This part turns the steered front wheel of a robotic lawn mower by ±90°, with 3 N m in use, 4 N m at most from the motor, and a shock of 12.4 N m when a kerb strikes the tyre's edge. From its lower face on the steering axis, z up, it sits on a 22 mm pin with a flat 9.8 mm from the axis at 180°, between a shoulder at z 0 and a clip at z 8.1; a 20-tooth pinion of module 1.5 runs 42 mm away at 180°, and a ring magnet, 42 x 32 x 3 mm, must ride on top. Fixed stop ribs, 3.4 mm thick, stand at ±111° between radii 18 and 25 with their tops at z -5.5, and when the nose is lifted the part drops 5 mm on to a tower 38 mm across and carries about 20 N; the place is dry, and 60,000 are needed a year.

The centre distance and the pinion give 2 x 42 / 1.5 - 20 = 36 teeth. I mould the gear in PA6-GF30, which runs on a steel pinion with little grease and needs no cutting.

It is 8 mm high. At 4 N m a tooth carries 148 N, or 148 / (8 x 1.5 x 0.38) = 32 MPa. The kerb shock brings about 100 MPa, close to what damp nylon bears, so that case must be tested. The bore's flat is loaded harder still: half of it, 5 x 8 mm, takes the shock at a lever of about 3.33 mm. Without friction that is 12,400 / 3.33 = 3,720 N, or 93 MPa on average and 186 MPa at the edge, where damp nylon may give. So the test must be made on the pin, and must leave no new play at the flat.

A ring is cored out from below and leaves a 3.5 mm web, so that the part cools evenly. Six ribs cross the ring, and they land on the tower when the nose is lifted. A lug 7 mm wide hangs 9 mm below the gear at 0° and meets the stops a few degrees past 90°.

On top, a rim 1.5 mm high centres the magnet. The bore has a flat and tapers slightly, from 0.1 mm of play to 0.02 mm.

CAD program (CadQuery, mm):

```python
"""Steering gear. The origin lies on the steering axis at the ground, so the gear's lower face is at z 151."""

import math
import cadquery as cq

WALL = 3.5
DROP = 5  # of the front wheel when the mower is picked up
GEAR_SEAT = 22
KINGPIN_FLAT = 9.8
MODULE = 1.5
WHEEL_TEETH = 36
GEAR_Z = 151
GEAR_WIDTH = 8
GEAR_TOP, TOWER_TOP = GEAR_Z + GEAR_WIDTH, GEAR_Z - DROP
DROP_MAGNET = (42, 32, 3)


def lean(height, draft):
    return abs(height) * math.tan(math.radians(draft))


def polar(radius, angle):
    return radius * math.cos(math.radians(angle)), radius * math.sin(math.radians(angle))


def turned(profile):
    """A profile (r, z), revolved about z."""
    return cq.Workplane("XZ").polyline(profile).close().revolve(360, (0, 0), (0, 1))


def block(x, length, width, z0, z1, draft):
    """A block centred on x, length by width at z0; it widens on the way to z1 by the draft."""
    grow = 2 * lean(z1 - z0, draft)
    return (
        cq.Workplane("XY", origin=(x, 0, z0))
        .rect(length, width)
        .workplane(offset=z1 - z0)
        .rect(length + grow, width + grow)
        .loft(ruled=True)
    )


def d_section(workplane, d, flat):
    """A round with a flat on its -x side."""
    half = math.sqrt(d * d / 4 - flat * flat)
    return workplane.moveTo(-flat, -half).threePointArc((d / 2, 0), (-flat, half)).close()


def gear_outline(teeth, z):
    """Involute teeth of 20 degrees, with 0.25 of backlash in the pair."""
    pitch, pressure = MODULE * teeth / 2, math.radians(20)
    base, root, tip = pitch * math.cos(pressure), pitch - 1.25 * MODULE, pitch + MODULE

    def involute(angle):
        return math.tan(angle) - angle

    def half(r):
        thickness = (math.pi * MODULE / 2 - 0.125) / (2 * pitch)
        return math.degrees(thickness + involute(pressure) - involute(math.acos(min(base / r, 1))))

    start = max(base, root + 0.3)
    radii = [root, *(start + (tip - start) * k / 4 for k in range(5))]
    step = 360 / teeth
    outline = cq.Workplane("XY", origin=(0, 0, z)).moveTo(*polar(root, -half(root)))
    for k in range(teeth):
        middle = k * step
        rising = [polar(r, middle - half(r)) for r in radii]
        falling = [polar(r, middle + half(r)) for r in reversed(radii)]
        outline = (
            outline.spline(rising[1:], includeCurrent=True)
            .threePointArc(polar(tip, middle), falling[0])
            .spline(falling[1:], includeCurrent=True)
            .threePointArc(polar(root, middle + step / 2), polar(root, middle + step - half(root)))
        )
    return outline.close()


web, ring = GEAR_TOP - WALL, DROP_MAGNET[0] / 2 + 0.1

gear = gear_outline(WHEEL_TEETH, GEAR_Z).extrude(GEAR_WIDTH)
gear = gear.cut(turned([(14, GEAR_Z), (14.1, web), (22, web), (22.1, GEAR_Z)]))

# centres the drop magnet
gear = gear.union(
    turned([(ring, GEAR_TOP), (ring + 0.3, GEAR_TOP + 1.5), (ring + 1.7, GEAR_TOP + 1.5), (ring + 1.8, GEAR_TOP)])
)

# lug that meets the stops
gear = gear.union(block(22.6, 4, 7, TOWER_TOP - 4, web + 1, 0.6))

# ribs; they land on the tower
rib = block(18, 10, 2, GEAR_Z, web + 1, 0.7)
for a in range(0, 360, 60):
    gear = gear.union(rib.rotate((0, 0, 0), (0, 0, 1), a))

# kingpin seat, with more play at the bottom
seat = d_section(cq.Workplane("XY", origin=(0, 0, GEAR_Z)), GEAR_SEAT + 2 * 0.1, KINGPIN_FLAT + 0.1)
seat = d_section(seat.workplane(offset=GEAR_WIDTH), GEAR_SEAT + 2 * 0.02, KINGPIN_FLAT + 0.02).loft(ruled=True)
gear = gear.cut(seat)

result = gear
```
